Two brackets, one on a stand and one under a small actuator head, are joined by this part. It tilts against each of them and is clamped by hand.

- The pivots are 85 mm apart. Each is a journal of 7.95 mm diameter.
- Measured from the brackets' rear faces, each journal's shoulder is at 0.8 mm and the retaining collar at 7.3 mm. The part needs some end play between them.
- A clamp stud, M5, enters 15 mm inward of each pivot on the line between them. It passes through a friction washer, 12 mm across and 1.5 mm thick, that lies between bracket and part. It reaches 5.5 mm beyond the washer.
- The washers must stay with the part and not creep.
- Loads: each stud pulls 730 N when finger-tight. A knock of 30 N, at right angles to the part's flat side, acts up to 235 mm along it from the lower pivot, and there 147 mm to the side of the line between the pivots.
- Needed: 2,000 a year, for dry rooms.

Between shoulder and collar there is 6.5 mm, so 6 mm plate fits with 0.5 mm of end play. S235 is strong enough to take the studs' threads directly, which saves loose nuts. The outline is laser-cut, 14 mm wide with round ends. The eyes, threads and seats then follow in one set-up on the mill, so their spacing is held together, and the part is zinc-plated.

Each washer sits in a seat 12.2 mm across and 0.5 mm deep, where it is glued. The rim takes the sideways drag. The washer stands 1 mm proud, so it touches the bracket before the arm reaches the journal's shoulder. The thread behind it is 5.5 mm long, the full reach of the stud.

The knock is worst at the lower stud: 30 N x 220 mm = 6.6 Nm. The section beside the thread is 9 x 5.5 mm, or 45 mm³, which gives about 146 MPa in bending alone, against a yield of 235. The knock also twists the arm there, with 30 N x 147 mm = 4.4 Nm. On the same section that is about 69 MPa of shear, and the two together come to about 189 MPa, which still holds. The eyes are 8 mm and turn freely on the journals.

The model, in FreeCAD:

```python
"""Arm. The lower pivot is the origin. The side toward the brackets lies on z = 0, 1 mm behind their rear faces."""

import FreeCAD as App
import Part
from FreeCAD import Vector

ARC_R = 15
ARM_L, ARM_W, ARM_T = 85, 14, 6
LINING_SEAT_D = 12.2
LINING_SEAT = 0.5
EYE_D = 8
BREAK = 0.3
M5 = 5
ARM_EYES, ARM_CLAMPS = (0, ARM_L), (ARC_R, ARM_L - ARC_R)

r = ARM_W / 2
outline = Part.Wire([
    Part.LineSegment(Vector(0, -r, 0), Vector(ARM_L, -r, 0)).toShape(),
    Part.Arc(Vector(ARM_L, -r, 0), Vector(ARM_L + r, 0, 0), Vector(ARM_L, r, 0)).toShape(),
    Part.LineSegment(Vector(ARM_L, r, 0), Vector(0, r, 0)).toShape(),
    Part.Arc(Vector(0, r, 0), Vector(-r, 0, 0), Vector(0, -r, 0)).toShape(),
])
arm = Part.Face(outline).extrude(Vector(0, 0, ARM_T))

for x in ARM_EYES:
    arm = arm.cut(Part.makeCylinder(EYE_D / 2, ARM_T, Vector(x, 0, 0)))
    arm = arm.cut(Part.makeCone(EYE_D / 2 + BREAK, EYE_D / 2, BREAK, Vector(x, 0, 0)))
for x in ARM_CLAMPS:
    # tapped for the clamp studs, with the friction washers' seats
    arm = arm.cut(Part.makeCylinder(M5 / 2, ARM_T, Vector(x, 0, 0)))
    arm = arm.cut(Part.makeCylinder(LINING_SEAT_D / 2, LINING_SEAT, Vector(x, 0, 0)))

result = arm
Part.show(result)
```
